Children swap the battery of this toy quadcopter themselves, so it needs a holder that works without tools.

- The cell is a soft pouch, nominally 8 x 25 x 43 mm, at most 8.8 x 25.5 x 44. It weighs 15 g and warms up in flight.
- It slides in from behind and lies under the hull's flat underside, z = 22 above the floor, with its front end near y = -17 (+y aft from the aircraft's centre).
- The cell's two leads leave at its rear, 7 to 10 mm to one side of the middle.
- Two foam pads, 7 x 7 x 3 mm, take up the cell's play: one sits above it at the aircraft's centre, in a recess 1 mm deep in the hull's underside; the other is glued inside the holder's front wall.
- Four 1.4 x 5 screws go up into the hull at (±19.1, ±19.1).
- A hard landing loads it with 0.75 N. The cell must not slip out, yet a child's finger must free it.
- Keep 5 mm clear of the floor.
- Quantity: 100,000 a year.

A springy catch in the same piece saves a latch, so this is an ABS injection moulding. The bay is 26 × 45.2 × 9.2 mm, enough for the largest cell, with a flared mouth.

The catch is a tongue cut from the floor, 12 mm wide, 1.5 thick and 19 long, with a 1.5 mm step behind the cell. Pressing it clear takes 3 × 2,300 × 3.4 × 1.5 / 19³ = 5 N at the step, and about 4.5 N on the ramp behind it, easy for a finger. The bending strain is 1.5 × 1.5 × 1.5 / 19² = 0.9%, which ABS stands many times. A strap 1.7 mm under the tongue stops it before a hard push breaks it.

The tongue ends 6 mm from the middle, so the leads pass beside it. A window in the floor lets the cell cool. The four screw ears are 1.1 mm thick. The lowest point is the strap, 8.1 mm above the floor.

The model, in CadQuery:

```python
"""Battery cradle."""

import math
import cadquery as cq

COVER_WALL = 1.1
LEAST_DRAFT = 0.6
GAP = 0.2  # from the cell to the catch, and from the cradle's rear end to the strap
CLEAR_D = 1.7
HULL_FLOOR = 22
CELL_W = 25
CELL_L = 43
CELL_Y = -17
BAY_W, BAY_L, BAY_H, BAY_FLARE = 26, 45.2, 9.2, (0.6, 2.5)  # room for a cell 25.5 x 44 x 8.8; two foam pads take up the play
CRADLE_WALL, CRADLE_FLOOR, CRADLE_EAR_W, CRADLE_SCREW_R = 1.2, 1.5, 4.4, 27
CRADLE_SCREW_XY = CRADLE_SCREW_R / math.sqrt(2)
CELL_Z = HULL_FLOOR - BAY_H
CRADLE_Z = CELL_Z - CRADLE_FLOOR
CATCH_Y = CELL_Y + CELL_L + GAP
BAY_FRONT, CRADLE_END = CATCH_Y - BAY_L, CATCH_Y - 2
CATCH_W, CATCH_L, CATCH_H, CATCH_RAMP, CATCH_SLOT = 12, 19, 1.5, 3.5, 1.5  # about 4.5 N free the cell
STOP_L, STOP_GAP = 4, 1.7  # a strap under the tongue stops it 0.5 further on


def tan(degrees):
    return math.tan(math.radians(degrees))


def both_sides(half):
    """A closed outline from its right half, which is listed anticlockwise."""
    return [*half, *[(-x, y) for x, y in reversed(half)]]


def inset(corners, by):
    """An anticlockwise outline with each side moved inward."""
    moved = []
    for before, here, after in zip([corners[-1], *corners], corners, [*corners[1:], corners[0]]):
        a, b = [cq.Vector(p[1] - q[1], q[0] - p[0]).normalized() for p, q in ((before, here), (here, after))]
        point = cq.Vector(*here) + (a + b) * (by / (1 + a.dot(b)))
        moved.append((point.x, point.y))
    return moved


def block(foot, z0, top, z1):
    """A drafted block from one outline in plan to another."""
    return (
        cq.Workplane("XY", origin=(0, 0, z0))
        .polyline(foot).close()
        .workplane(offset=z1 - z0)
        .polyline(top).close()
        .loft(ruled=True)
    )


def slab(x0, x1, y0, y1, z0, z1, draft):
    """An oblong that tapers from z0 toward z1."""
    outline = [(x0, y0), (x1, y0), (x1, y1), (x0, y1)]
    return block(outline, z0, inset(outline, abs(z1 - z0) * tan(draft)), z1)


def battery_bay():
    """The room for the cell, with its flared mouth."""
    half, (flare, length) = BAY_W / 2, BAY_FLARE
    plan = both_sides([(half, BAY_FRONT), (half, CRADLE_END - length), (half + flare, CRADLE_END), (half + flare, CATCH_Y)])
    return block(plan, CELL_Z, inset(plan, -BAY_H * tan(LEAST_DRAFT)), HULL_FLOOR)


side = BAY_W / 2 + CRADLE_WALL + (HULL_FLOOR - CRADLE_Z) * tan(LEAST_DRAFT)
gap, strap = CATCH_W / 2 + CATCH_SLOT, CRADLE_Z - STOP_GAP - CRADLE_FLOOR
catch = [(CRADLE_END - 1, CRADLE_Z), (CATCH_Y + CATCH_RAMP, CRADLE_Z), (CATCH_Y + CATCH_RAMP, CELL_Z), (CATCH_Y + 0.6, CELL_Z + CATCH_H),
         (CATCH_Y, CELL_Z + CATCH_H), (CATCH_Y, CELL_Z), (CRADLE_END - 1, CELL_Z)]

cradle = slab(-side, side, BAY_FRONT - CRADLE_WALL - 0.1, CRADLE_END, HULL_FLOOR, CRADLE_Z, LEAST_DRAFT)

# four ears
ears = (
    cq.Workplane("XY", origin=(0, 0, HULL_FLOOR))
    .rarray(1, 2 * CRADLE_SCREW_XY, 1, 2)
    .slot2D(2 * CRADLE_SCREW_XY + CRADLE_EAR_W, CRADLE_EAR_W)
    .rarray(2 * CRADLE_SCREW_XY, 2 * CRADLE_SCREW_XY, 2, 2)
    .circle(CLEAR_D / 2)
    .extrude(-COVER_WALL)
)
cradle = cradle.union(ears).cut(battery_bay())

# a tongue in the floor, round at its root, whose catch springs up behind the cell; a window lets the cell cool
slots = (
    cq.Workplane("XY", origin=(0, CATCH_Y, CRADLE_Z))
    .rarray(CATCH_W + CATCH_SLOT, 1, 2, 1)
    .slot2D(2 * CATCH_L, CATCH_SLOT, 90)
    .extrude(CRADLE_FLOOR)
)
window = (
    cq.Workplane("XY", origin=(0, CELL_Y + CELL_L / 5, CRADLE_Z))
    .box(CELL_W - 9, CELL_L / 3, CRADLE_FLOOR, centered=(True, True, False))
    .edges("|Z").fillet(3)
)
tongue = cq.Workplane("YZ").polyline(catch).close().extrude(CATCH_W / 2, both=True)
cradle = cradle.cut(slots).cut(window).union(tongue)

# the strap that stops the tongue
stop_y = CRADLE_END - GAP - STOP_L
stop = (
    cq.Workplane("XY", origin=(0, stop_y, strap))
    .box(2 * (gap + CRADLE_FLOOR), STOP_L, CRADLE_Z - strap, centered=(True, False, False))
    .edges("|Y and <Z").fillet(CRADLE_FLOOR)
    .cut(
        cq.Workplane("XY", origin=(0, stop_y, CRADLE_Z - STOP_GAP))
        .box(2 * gap, STOP_L, STOP_GAP, centered=(True, False, False))
    )
)

result = cradle.union(stop)
```
